We need 3,000 housings a year for an outdoor worm slew drive, each with a fixed central post round which the output wheel (127.1 mm over its teeth) turns. From the worm's plane, z = 0, the post carries a 60 mm bearing cone (corner 1.5 mm) with its back at z = -32, a 45 mm cone from z = 0 to 20, and at z = 21 a retainer with a 10 mm stub, four M8 screws on a 26 mm circle and a 36 x 2 O-ring; a 130 x 12 mm seal ends at z = 35.5, and the tracker bolts on at z = -60.5 with six M10 on a 100 mm circle and a 76 mm pilot. The worm's axis lies 80 mm below, with 52 mm bearing cups, 68 mm square plates at 70 mm to each side (four M6 on 75 mm) and an M8 grease nipple underneath; loads are 11 kN across the post at z = 137, 30 kN along it either way, or 32 kN of worm thrust.

The load at z = 137 bends the post most at its foot: 11 kN × 169 mm on a 60 mm diameter gives 88 MPa. I cast post and housing as one piece in ductile iron, so there is no joint at that section. The post steps down to 45 mm only in front of the rear bearing, and its foot fillet is 1.5 mm, the most that the cone's corner clears.

Sand casting suits the shape: the mould parts through the worm's axis, the sides lean by 1°, and one core forms the wheel room and worm chamber. The drum is 152 mm across and the room 134 mm, which leaves 9 mm of wall at the parting.

The seal stops on a shoulder of 128 mm bore, which the wheel's teeth just pass. The post's seats are 0.02 mm under the bearing bores, so the cones slide on. The plate seats are milled under a ledge. All screw holes in the mounting faces are blind, which keeps water out.

The part in build123d (millimetres):

```python
"""Housing."""

from math import radians, tan
from build123d import *

CENTRES = 80
MAIN_BORE, MAIN_OD, MAIN_T, MAIN_B, MAIN_C, MAIN_CORNER = MAIN_BEARING = 45, 75, 20, 20, 15.5, 1
REAR_BORE, REAR_OD, REAR_T, REAR_B, REAR_C, REAR_CORNER = REAR_BEARING = 60, 95, 23, 23, 17.5, 1.5
WORM_BORE, WORM_OD, WORM_T, WORM_B, WORM_C, WORM_CORNER = WORM_BEARING = 25, 52, 22, 22, 18, 1
CAGE_ROOM = 4
SLIDING = 0.02
POST_D, FOOT_D, WORM_SEAT_D = MAIN_BORE - SLIDING, REAR_BORE - SLIDING, WORM_OD + SLIDING
RETAINER_SHIM_T = 1
SMALL_EDGE = 0.5
LEAD_IN = 1
LIP_LEAD = 1.5
LEAD_IN_ANGLE = 30
LEAD_IN_R, LIP_LEAD_R = (length * tan(radians(LEAD_IN_ANGLE)) for length in (LEAD_IN, LIP_LEAD))
MOUNT_PCD, MOUNT_N, MOUNT_START, MOUNT_M, MOUNT_DEPTH = 100, 6, 90, 10, 15
POST_PCD, POST_N, POST_START, POST_M, POST_DEPTH = 26, 4, 0, 8, 16
PLATE_PCD, PLATE_N, PLATE_START, PLATE_M, PLATE_DEPTH = 75, 4, 45, 6, 16
PITCH = {5: 0.8, 6: 1, 8: 1.25, 10: 1.5}
DRILL_ANGLE = 140
DRUM_D, DRUM_FRONT, DRUM_BACK = 152, 34.5, -51
BOSS, BOSS_R, BOSS_IN, BOSS_OUT, LEDGE = 68, 7.5, 43, 70, -41
DRAFT = 1  # the sides lean from the parting
CAST_R, BLEND_ARC = 3, 140
PAD_D, PAD_Z, RECESS_D, RECESS_Z = 126, -60.5, 76, -50  # fixed face and its pilot bore
ROOM_D, FLOOR_Z, CHAMBER_D, CHAMBER_L, ROOM_SLOPE = 134, -36, 54, 84, 2  # cored rooms for wheel and worm
COLLAR_D, COLLAR_Z, POST_FILLET = 68, -32, REAR_CORNER  # the post is stepped, and thickest where the tilting moment is largest
POST_GROOVE_D = 39
POST_GROOVE_W = 2.5
POST_GROOVE_DEPTH = 1.6
FLANGE_D, FLANGE_Z = 115, 37
RETAINER_Z = 36
RETAINER_T = 15
SOCKET_D = 10
SOCKET_DEPTH = 8
POST_Z = RETAINER_Z - RETAINER_T  # the retainer is screwed down hard on the post, whichever shim lies between its rim and the cone
CONE_Z = POST_Z - RETAINER_SHIM_T
RIB_FRONT = CONE_Z - MAIN_T
STEP_Z = RIB_FRONT - CAGE_ROOM
OUTER_SEAL = (FLANGE_D, 130, 12)
OUTER_SEAL_FACE = FLANGE_Z - LIP_LEAD
OUTER_SEAL_Z = OUTER_SEAL_FACE - OUTER_SEAL[2]
STOP_D, STOP_Z = 128, 19.5  # bore and end of the outer seal's shoulder
NIPPLE_M = 8
SPOT_D, SPOT_DEPTH = 12, 1
NIPPLE_Y = SPOT_DEPTH - CENTRES - BOSS / 2


def turned(outline):
    """Revolves corners (radius, z) about the z axis; a third number rounds that corner."""
    with BuildPart() as body:
        with BuildSketch(Plane.XZ) as section:
            Polygon(*[corner[:2] for corner in outline], align=None)
            for r, z, radius in (corner for corner in outline if len(corner) == 3):
                fillet(section.vertices().sort_by_distance((r, z))[0], radius)
        revolve(axis=Axis.Z)
    return body.part


def mirrored(corners):
    """The same corners on the other side of z = 0, in reverse order."""
    return [(r, -z, *radius) for r, z, *radius in corners[::-1]]


def drill_point(d):
    return d / 2 / tan(radians(DRILL_ANGLE / 2))


def drilled(m, depth):
    """Depth of the tap drill's full diameter under a blind thread."""
    return depth + 2.5 * PITCH[m]


def tapped_hole(m, depth):
    """A blind thread below z = 0, with the tap drill's end under it."""
    d, end = m - PITCH[m], drilled(m, depth)
    return turned([(0, 0), (m / 2, 0), (m / 2, -depth), (d / 2, -depth), (d / 2, -end), (0, -end - drill_point(d))])


def housing_body(back=PAD_Z):
    """The outside of the casting; the pattern carries stock on the back."""
    slope, r = tan(radians(DRAFT)), DRUM_D / 2
    bottom = -CENTRES - BOSS / 2 - slope * (BOSS / 2 - BOSS_R)
    with BuildPart() as body:
        # Cheeks and square bosses
        with BuildSketch():
            Polygon((-r, 0), (-r, bottom), (-BOSS_IN, bottom), (-BOSS_IN, -CENTRES), (BOSS_IN, -CENTRES), (BOSS_IN, bottom), (r, bottom), (r, 0), align=None)
        extrude(amount=BOSS / 2)
        draft(body.faces().filter_by(Axis.X) + body.faces().group_by(Axis.Y)[0], Plane.XY, DRAFT)
        fillet(body.edges().group_by(Axis.Z)[-1].group_by(Axis.Y)[0], BOSS_R)
        mirror(about=Plane.XY)
        # Barrel and drum
        with Locations((0, -CENTRES, 0)):
            Cylinder(BOSS / 2, BOSS_IN + BOSS_OUT, rotation=(0, 90, 0))
        add(turned([(0, back), (PAD_D / 2, back), (PAD_D / 2 + 0.5, DRUM_BACK, CAST_R),
                    (r + slope * DRUM_BACK, DRUM_BACK, CAST_R), (r, 0), (r - slope * DRUM_FRONT, DRUM_FRONT), (0, DRUM_FRONT)]))
        # Blend of the drum into the back of the barrel
        with BuildSketch(Plane.XZ.rotated((0, 0, -90 - BLEND_ARC / 2))):
            with Locations((r + slope * DRUM_BACK, -BOSS / 2 + 0.1)):
                Rectangle(2 * CAST_R, 2 * CAST_R)
                with Locations((CAST_R, -CAST_R)):
                    Circle(CAST_R, mode=Mode.SUBTRACT)
        revolve(axis=Axis.Z, revolution_arc=BLEND_ARC)
    return body.part


seal, post, foot, seat = OUTER_SEAL[1] / 2, POST_D / 2, FOOT_D / 2, WORM_SEAT_D / 2
with BuildPart() as housing:
    add(housing_body())
    # Seal seat and wheel room round the fixed post
    add(turned([(0, DRUM_FRONT), (seal + LEAD_IN_R, DRUM_FRONT), (seal, DRUM_FRONT - LEAD_IN), (seal, OUTER_SEAL_Z),
                (STOP_D / 2, OUTER_SEAL_Z), (STOP_D / 2, STOP_Z), (ROOM_D / 2, STOP_Z - ROOM_SLOPE, CAST_R),
                (ROOM_D / 2, FLOOR_Z, CAST_R), (COLLAR_D / 2, FLOOR_Z, CAST_R), (COLLAR_D / 2, COLLAR_Z), (foot, COLLAR_Z, POST_FILLET),
                (foot, STEP_Z - LEAD_IN), (foot - LEAD_IN_R, STEP_Z), (post, STEP_Z, POST_FILLET), (post, POST_Z - LEAD_IN), (post - LEAD_IN_R, POST_Z),
                (SOCKET_D / 2 + SMALL_EDGE, POST_Z), (SOCKET_D / 2, POST_Z - SMALL_EDGE), (SOCKET_D / 2, POST_Z - SOCKET_DEPTH), (0, POST_Z - SOCKET_DEPTH - drill_point(SOCKET_D))]), mode=Mode.SUBTRACT)
    # O-ring groove and threads in the post's end
    with BuildSketch(Plane.XY.offset(POST_Z)):
        Circle((POST_GROOVE_D + POST_GROOVE_W) / 2)
        Circle((POST_GROOVE_D - POST_GROOVE_W) / 2, mode=Mode.SUBTRACT)
    extrude(amount=-POST_GROOVE_DEPTH, mode=Mode.SUBTRACT)
    with Locations((0, 0, POST_Z)), PolarLocations(POST_PCD / 2, POST_N, POST_START):
        add(tapped_hole(POST_M, POST_DEPTH), mode=Mode.SUBTRACT)
    # Milled seats of the two plates, each under a ledge
    for side in (1, -1):
        with Locations((side * (BOSS_OUT + BOSS / 2), LEDGE - BOSS, 0)):
            Box(BOSS, 2 * BOSS, 2 * BOSS, mode=Mode.SUBTRACT)
        with Locations(Plane((side * BOSS_OUT, -CENTRES, 0), z_dir=(side, 0, 0))), PolarLocations(PLATE_PCD / 2, PLATE_N, PLATE_START):
            add(tapped_hole(PLATE_M, PLATE_DEPTH), mode=Mode.SUBTRACT)
    # Worm chamber between its two bearing seats
    half = [(CHAMBER_D / 2, CHAMBER_L / 2 - ROOM_SLOPE), (seat, CHAMBER_L / 2), (seat, BOSS_OUT - LEAD_IN), (seat + LEAD_IN_R, BOSS_OUT), (0, BOSS_OUT)]
    with Locations(Plane.YZ.shift_origin((0, -CENTRES, 0))):
        add(turned(mirrored(half) + half), mode=Mode.SUBTRACT)
    # Pilot bore and six M10 on PCD 100 for the tracker's post
    add(turned([(0, RECESS_Z), (RECESS_D / 2, RECESS_Z, POST_FILLET), (RECESS_D / 2, PAD_Z + LEAD_IN), (RECESS_D / 2 + LEAD_IN_R, PAD_Z), (0, PAD_Z)]), mode=Mode.SUBTRACT)
    with Locations(Plane((0, 0, PAD_Z), x_dir=(1, 0, 0), z_dir=(0, 0, -1))), PolarLocations(MOUNT_PCD / 2, MOUNT_N, MOUNT_START):
        add(tapped_hole(MOUNT_M, MOUNT_DEPTH), mode=Mode.SUBTRACT)
    # Spot face and thread of the grease nipple
    with Locations(Plane((0, NIPPLE_Y - SPOT_DEPTH, 0), z_dir=(0, -1, 0))):
        CounterBoreHole(NIPPLE_M / 2, SPOT_D / 2, SPOT_DEPTH, depth=BOSS / 4)

result = housing.part
```
